At the rear of a benchtop refrigerated bath, a 190 mm fan blows room air over the compressor and out; this cover must let that air leave freely, keep fingers from mains parts, and come off for service. Measured in mm from the cabinet's centreline and up from the bench, it lies on the side panels' returns, which reach from 108 to 142 on each side and have pilot holes for 3.5 mm screws at ±124, heights 125, 300 and 492. The base's rear wall ends below it at 95, the deck's skirt begins above it at 505 and stands 1.36 mm behind the returns' face, and a shelf at 308 closes the top of the machine compartment; 2,000 are needed a year, for indoor use.

The cover has to pass a fan's air and still be a guard. A flat sheet does both, so I laser-cut it from 1.21 mm DC01 steel and powder-coat it; it needs no bends. At that thickness it ends 0.15 mm short of the deck skirt's face, which leaves room for the coat.

It is 279.9 mm wide and runs from 98 to 504.5 mm above the bench, 3 mm clear of the base's wall and 0.5 mm clear of the skirt.

Sixty slots of 66 x 7 mm, in three columns of twenty, open 60 x 4.5 cm² = 271 cm². The fan's disc is 284 cm², so the air is hardly throttled. At 7 mm high the slots stop a 12 mm finger. They end at ±103 mm, 5 mm inside the returns, which would otherwise cover their ends, and the top row ends level with the shelf. Six 4.2 mm holes take the screws.

The part in CadQuery (millimetres):

```python
"""Back."""

import cadquery as cq

SHEET = 1.21
CLEAR = 4.2
DECK_W = 287
DEPTH = 451
COAT_PLAY = 0.15
SIDE_X = DECK_W / 2 - SHEET - COAT_PLAY
CAB_FRONT = SHEET + COAT_PLAY
CAB_REAR = DEPTH - CAB_FRONT
INNER_W = 2 * (SIDE_X - SHEET)
BACK_Z, VENT, VENT_PITCH, VENT_Z = 98, (66, 7), (70, 10), 210
PANEL_TOP = 504.5
BOTH = (-1, 1)

BACK_SCREWS = [(s * 124, z) for s in BOTH for z in (125, 300, 492)]

back = (
    cq.Workplane("XZ", origin=(0, CAB_REAR, 0))
    .center(0, (BACK_Z + PANEL_TOP) / 2)
    .rect(INNER_W - 2, PANEL_TOP - BACK_Z)
    .extrude(-SHEET)
    .edges("|Y")
    .fillet(3)
    .faces("<Y")
    .workplane(origin=(0, 0, VENT_Z))
    .rarray(*VENT_PITCH, 3, 20)
    .slot2D(*VENT)
    .cutThruAll()
    .faces("<Y")
    .workplane(origin=(0, 0, 0))
    .pushPoints(BACK_SCREWS)
    .hole(CLEAR)
)

result = back
```
